- Closes the battery bay at a quadcopter's tail, from below and behind. A thumb opens it without tools, and it stays attached.
- Datum: pivot axis; y toward the tail, z up. The belly's underside is z -1.
- Pivot cradles: 2.2 mm wide, from x ±13.3 to ±16.1. They are open at the top, where two legs of the battery tray, at z 1.1, keep the pins in.
- Doorway: 26.6 mm wide at the pivot, 32.7 mm from y 2 to the tail at y 22.4.
- Two fixed lugs, outboard of x ±12.9, offer a catch: front edge y 20.4, top z 11.
- Two fixed ribs above the back wall, at x ±10.9 and z 12.2, stop the door when shut.
- Cell: 14 g, 25 mm wide, underside z 1.1, rear end y 8.4. Foam presses it toward the tail, and the door holds it.
- Its plugs, 5.4 mm wide, lie across the bay at y 15.6.
- It swings down 90° to a stop. A camera fills the space ahead of y -7; its tab (x ±2.7) reaches y -3.6.
- The cell needs air.
- 100,000 a year; one mould slide at most.

One ABS moulding serves as floor, back wall, hinge and latch, so nothing can get lost or be fitted wrongly.

The back wall is the spring. It stands 12.3 mm above the floor and is about 0.9 mm thick. Two barbs at its top corners hook 0.8 mm over the lugs. Bending it that far by the grip, 8 mm up, strains the root by 3 x 0.9 x 0.8 / (8 x (3 x 11.2 - 8)) = 1.1%, which ABS bears repeatedly, and takes about 13 N. The grip's ribs slope, so one push frees the barbs and starts the door downward.

A 2 mm rod across the front forms both pivot pins. Under the floor two heels, 5 mm deep, meet the belly at 90° and stop the door there. They stand at x ±8, clear of the camera's tab.

Inside, short rails carry the cell's end, two stops hold it from behind, and saddles support the plugs. Six slots in the floor let air in.

The part in CadQuery (millimetres):

```python
"""Battery door."""

import math
import cadquery as cq

WALL = 0.9
DRAFT = 0.6  # on bosses, ribs and bores
SLOPE = math.tan(math.radians(DRAFT))
BELLY = 40
SEAM = 52
TAIL = 44
PLAY = 0.2  # of moulded pegs, pilots and slots
BAY_HALF = 13.3
RAIL_TOP = 42.1
HATCH_HALF, HATCH_FRONT = 16.3, 20.5  # the door is the tail of the bay's floor; there the bay is wider, with a lane for the leads on each side of the cell
CELL_L = 43
CELL_FRONT = -13
CELL_END = CELL_FRONT + CELL_L
PULL_TAB_T = 0.2
CELL_PLUG_Y = 37.2
CELL_PLUG_Z = RAIL_TOP + PULL_TAB_T
DOOR_PIN = 2.6
DOOR_PIN_D = 2
DOOR_BACK = 41.85
DOOR_TOP = 53.2
DOOR_RIB_X = 4.6
HEEL_X, HEEL_L, HEEL_H, HEEL_TIP = 8, 9, 5, 2.4  # two heels under the door meet the belly when it is open
HINGE_Y, HINGE_Z = HATCH_FRONT + (DOOR_PIN_D + PLAY) / 2, BELLY + DOOR_PIN_D / 2
HEEL_Y = HINGE_Y + HINGE_Z - BELLY
CRADLE_END = HATCH_FRONT + DOOR_PIN_D + PLAY + WALL
LATCH_X = 12.9
LATCH_BARB = 0.8


def rib(xs, ys, end, root):
    """An upright rib or core, over xs and ys at its free end and wider toward its root."""
    (x0, x1), (y0, y1) = sorted(xs), sorted(ys)
    g = SLOPE * abs(root - end)
    return (
        cq.Workplane("XY", origin=((x0 + x1) / 2, (y0 + y1) / 2, end))
        .rect(x1 - x0, y1 - y0)
        .workplane(offset=root - end)
        .rect(x1 - x0 + 2 * g, y1 - y0 + 2 * g)
        .loft(ruled=True)
    )


def span(middle, size):
    return middle - size / 2, middle + size / 2


def across(points, xs):
    """A prism along x between xs, from its outline in y and z."""
    return cq.Workplane("YZ", origin=(min(xs), 0, 0)).polyline(points).close().extrude(abs(xs[1] - xs[0]))


def make_battery_door():
    """The tail of the bay's floor and its back wall, drawn shut, with the pivot axis at y 21.6, z 41. It swings down, and lays the cell's end, its pull tab and the plugs bare."""
    narrow, wide, floor, front, barb = BAY_HALF - 0.15, HATCH_HALF - 0.15, BELLY + WALL, DOOR_BACK - WALL, SEAM + 0.1
    side = [(narrow, HINGE_Y), (narrow, CRADLE_END + 1), (wide, CRADLE_END + 1), (wide, DOOR_BACK)]
    door = (
        cq.Workplane("XY", origin=(0, 0, BELLY))
        .polyline(side + [(-x, y) for x, y in reversed(side)])
        .close()
        .pushPoints([(x, (CRADLE_END + DOOR_BACK) / 2) for x in (-13.4, -10.4, -1.6, 1.6, 10.4, 13.4)])
        .slot2D(12, 1.4, 90)
        .extrude(WALL)
    )
    pin = (
        cq.Workplane(cq.Plane(origin=(-BAY_HALF - DOOR_PIN, HINGE_Y, HINGE_Z), xDir=(0, 0, -1), normal=(1, 0, 0)))
        .circle(DOOR_PIN_D / 2)
        .extrude(2 * (BAY_HALF + DOOR_PIN))
    )
    door = door.union(pin)
    door = door.union(across([(front - 0.5, floor), (DOOR_BACK, floor), (DOOR_BACK, DOOR_TOP), (front + 0.06, DOOR_TOP), (front - 0.06, floor + 0.5)], span(0, 2 * wide)))
    for side in (-1, 1):
        tip = DOOR_BACK + 0.15 + LATCH_BARB
        door = door.union(across([(DOOR_BACK, barb), (tip, barb), (tip - 0.27, barb + 0.5), (DOOR_BACK, DOOR_TOP)], (side * LATCH_X, side * wide)))
        heel = rib(span(side * HEEL_X, 1), (HEEL_Y + 0.06, HEEL_Y + HEEL_L), BELLY - HEEL_H, floor - 0.2).intersect(
            across([(HEEL_Y - 1, floor), (HEEL_Y - 1, BELLY - HEEL_H), (HEEL_Y + HEEL_TIP, BELLY - HEEL_H), (HEEL_Y + HEEL_L, floor)], span(0, 2 * wide))
        )
        door = door.union(heel)
        # A rail under the cell's end, a stop behind it and a saddle for the plugs
        door = door.union(rib(span(side * DOOR_RIB_X, WALL), (CELL_END - 4, CELL_END + 0.5), RAIL_TOP, floor - 0.2))
        door = door.union(rib(span(side * DOOR_RIB_X, WALL), (CELL_END + 0.5, CELL_PLUG_Y + 1.4), CELL_PLUG_Z, floor - 0.2))
        stop = [(CELL_END - 0.02, floor - 0.2), (CELL_END + 1.3, floor - 0.2), (CELL_END + 1.2, RAIL_TOP + 3.4), (CELL_END + 0.7, RAIL_TOP + 3.4), (CELL_END + 0.02, RAIL_TOP + 2.4)]
        door = door.union(across(stop, (side * (DOOR_RIB_X - 0.6), side * (DOOR_RIB_X + 3.6))))
    # The thumb's grip slopes, so that one push frees the barbs and starts the door downward
    grip = across([(DOOR_BACK, 47), (TAIL + 1.4, 47.1), (TAIL + 1.4, 47.7), (TAIL - 0.4, 50.9), (DOOR_BACK, 51)], span(0, 1))
    for k in range(-2, 3):
        door = door.union(grip.translate((2.4 * k, 0, 0)))
    return door


result = make_battery_door()
```
